Rotor shaft of a 47 N m robot servo motor, 4,000 a year. Positions are in mm from the mounting face, rearward positive.

- Pinion: socket with a 1:10 taper, 30 across at −28 and narrower forward, floor at −63.5. An axial M8 screw draws it on; an M8 x 1 set screw at −53 must find a hold. It must come off for repair.
- Tooth force: 3.8 kN at −109, sideways, in a fixed direction while the shaft turns.
- Oil seal: 30 mm, lip at about −19.5.
- Bearings: 6208 from −8 to 10, fixed both ways; 6206 from 171 to 187. Circlips: −8, 187.
- Rotor core with end rings: bore about 42, from 24 to 118; key 12 x 8 x 80.
- Brake hub: bore 35, from 119 to 141, key 10 x 8 x 20, circlip behind.
- Resolver rotor: bore 12.7, from 192 to 202, then an M12 x 1 nut.

Bending decides. The plain stress is highest on the 30 mm seal track at the foot of the step to the front journal: 3.8 kN × 92.5 mm on 2,650 mm³ gives 133 MPa, before the notch effect. With a notch factor of about 1.7 that makes 225 MPa, and two other places are worse. Where the pinion's press fit ends, at −28, 3.8 kN × 81 mm gives 116 MPa, and times about 2.5 this is 290. In the front circlip's groove, 3.8 kN × 99 mm on 5,180 mm³ gives 73 MPa, and times about 3.5 this is 255. So the steel is quenched and tempered 42CrMo4, good for about 400 MPa in rotating bending at this size, the step has a 2.5 mm fillet, and the track runs on into the taper without a shoulder.

The shaft is turned from bar. From a 49 mm collar, which locates front bearing and rotor core, the diameters fall rearward: 42.04, 34.96, 30.01 and 12.68 mm. Every part thus slides on from its own end. The bearing journals are k5, and the core's seat is oversize for a shrink fit. All seats are ground, and the seal track is induction hardened against the lip's wear.

Two keyways are milled, and a flat pocket in the taper, in which the set screw stands as a key. The nose ends at −62, so the pinion can be drawn up before it bottoms.

CAD program (CadQuery, mm):

```python
"""Shaft."""

import math
import cadquery as cq

PITCH = {3: 0.5, 4: 0.7, 5: 0.8, 6: 1, 8: 1.25, 10: 1.5, 12: 1.75}
LEAD_IN = 0.5
SLIP = 0.04
PRESS_FIT = 0.04  # the rotor core's seat is ground so much over 42
KEY_FIT = 0.03  # P9 keyways in the shaft
INSERT_END = 10
SEAL_D = 30
FRONT_BEARING = (40, 80, 18)  # 6208: bore, outside, width
FRONT_BEARING_Z = INSERT_END - FRONT_BEARING[2]
STACK_Z = 28
LAMINATION_T = 0.5
LAMINATIONS = 172
STACK_L = LAMINATIONS * LAMINATION_T
CORE_SEAT_D = 42
BALANCE_T = 4
CORE_KEY = (12, 8, 80, 5, 3.3)  # DIN 6885: width, height, length, depth in shaft, depth in hub
TAPER, TAPER_Z, NOSE_Z = 10, -28, -62
NOSE_TAP = 18
SET_SEAT_W, SET_SEAT_L, SET_SEAT_R = 8.3, 11, 10.4  # the pocket in which the set screw stands as a key
JOURNAL_Z, JOURNAL_FILLET = -14, 2.5
JOURNAL_FIT = 0.01  # k5
COLLAR_D = 49
HUB_SEAT_D = 35
RESOLVER_SEAT_D = 12.7
NUT_D = 12
NUT_PITCH = 1
SHAFT_END = 206.5
CIRCLIPS = {  # DIN 471 by shaft: thickness, groove, lug height, ring width, plier hole, gap
    40: (1.75, 37.5, 6, 4.4, 2.5, 5.6),
    35: (1.5, 33, 5.6, 3.9, 2.5, 5),
    30: (1.5, 28.6, 5, 3.5, 2, 4.2),
}
CIRCLIP_PLAY = 0.1
SET_SCREW_Z = -53
BRAKE_END = 171
HUB_Z = 119
HUB_L = 22
HUB_KEY = (10, 8, 20, 5, 3.3)
REAR_BEARING = (30, 62, 16)  # 6206
REAR_BEARING_Z = BRAKE_END
WAVE_Z = REAR_BEARING_Z + REAR_BEARING[2]
RESOLVER_Z = 192
RESOLVER_ROTOR_L = 10
NUT_Z = RESOLVER_Z + RESOLVER_ROTOR_L


def lean(depth, angle):
    return depth * math.tan(math.radians(angle))


def turned(points, z=0):
    """Half a section (radius, z), revolved about the shaft."""
    return cq.Workplane("XZ", origin=(0, 0, z)).polyline(points).close().revolve(360, (0, 0, 0), (0, 1, 0))


def drill_depth(size, thread):
    return thread + 2 * PITCH[size]


def tapped_hole(size, thread, z):
    """A blind thread with its core hole and drill point, from z toward +z."""
    core, deep = (size - PITCH[size]) / 2, drill_depth(size, thread)
    return turned([(0, 0), (size / 2, 0), (size / 2, thread), (core, thread), (core, deep), (0, deep + lean(core, 20))], z)


FRONT_CLIP_Z = FRONT_BEARING_Z - CIRCLIPS[40][0]
HUB_CLIP_Z = HUB_Z + HUB_L
CORE_KEY_Z = STACK_Z + STACK_L / 2
HUB_KEY_Z = HUB_Z + HUB_L / 2
SHAFT_STEPS = [  # diameter, from, to
    (FRONT_BEARING[0] + JOURNAL_FIT, JOURNAL_Z, INSERT_END),
    (COLLAR_D, INSERT_END, STACK_Z - BALANCE_T),
    (CORE_SEAT_D + PRESS_FIT, STACK_Z - BALANCE_T, HUB_Z),
    (HUB_SEAT_D - SLIP, HUB_Z, REAR_BEARING_Z),
    (REAR_BEARING[0] + JOURNAL_FIT, REAR_BEARING_Z, RESOLVER_Z),
    (RESOLVER_SEAT_D - SLIP / 2, RESOLVER_Z, NUT_Z - 2 * NUT_PITCH),
    (NUT_D, NUT_Z - 2 * NUT_PITCH, SHAFT_END),
]
SHAFT_GROOVES = [  # diameter, from, width
    (CIRCLIPS[40][1], FRONT_CLIP_Z - CIRCLIP_PLAY, CIRCLIPS[40][0] + CIRCLIP_PLAY),
    (CIRCLIPS[35][1], HUB_CLIP_Z, CIRCLIPS[35][0] + CIRCLIP_PLAY),
    (CIRCLIPS[30][1], WAVE_Z, CIRCLIPS[30][0] + CIRCLIP_PLAY),
    (NUT_D - 1.5 * NUT_PITCH, NUT_Z - 2 * NUT_PITCH, 2 * NUT_PITCH),  # the thread's relief
]


def taper_r(z):
    return (SEAL_D + (z - TAPER_Z) / TAPER) / 2


def shaft_nose():
    """The pinion's taper and the seal track."""
    start = NOSE_Z + LEAD_IN
    return [(taper_r(NOSE_Z) - LEAD_IN, NOSE_Z), (taper_r(start), start), (SEAL_D / 2, TAPER_Z), (SEAL_D / 2, JOURNAL_Z)]


def shaft_outline():
    """Each step but the resolver's seat has a lead-in at the end from which its part goes on."""
    points = []
    for d, start, end in SHAFT_STEPS:
        r = d / 2
        points += [(r - LEAD_IN, start), (r, start + LEAD_IN)] if start <= INSERT_END else [(r, start)]
        points += [(r, end - LEAD_IN), (r - LEAD_IN, end)] if end > INSERT_END and r - LEAD_IN > NUT_D / 2 or end == SHAFT_END else [(r, end)]
    return points


shaft = turned([(0, NOSE_Z), *shaft_nose(), *shaft_outline(), (0, SHAFT_END)])
shaft = (
    shaft.edges("%CIRCLE")
    .filter(lambda e: abs(e.Center().z - JOURNAL_Z) < 1e-4 and abs(e.radius() - SEAL_D / 2) < 1e-4)
    .fillet(JOURNAL_FILLET)
)

for d, z, width in SHAFT_GROOVES:
    shaft = shaft.cut(cq.Workplane("XY", origin=(0, 0, z)).circle(COLLAR_D / 2).circle(d / 2).extrude(width))

for (width, _, length, depth, _), seat, z in ((CORE_KEY, CORE_SEAT_D, CORE_KEY_Z), (HUB_KEY, HUB_SEAT_D, HUB_KEY_Z)):
    shaft = shaft.cut(
        cq.Workplane("YZ", origin=(seat / 2 - depth, 0, z)).slot2D(length, width - KEY_FIT, 90).extrude(2 * depth)
    )

shaft = shaft.cut(
    cq.Workplane("YZ", origin=(SET_SEAT_R, 0, SET_SCREW_Z)).slot2D(SET_SEAT_L, SET_SEAT_W, 90).extrude(SEAL_D / 2)
)
shaft = shaft.cut(tapped_hole(8, NOSE_TAP, NOSE_Z))

result = shaft
```
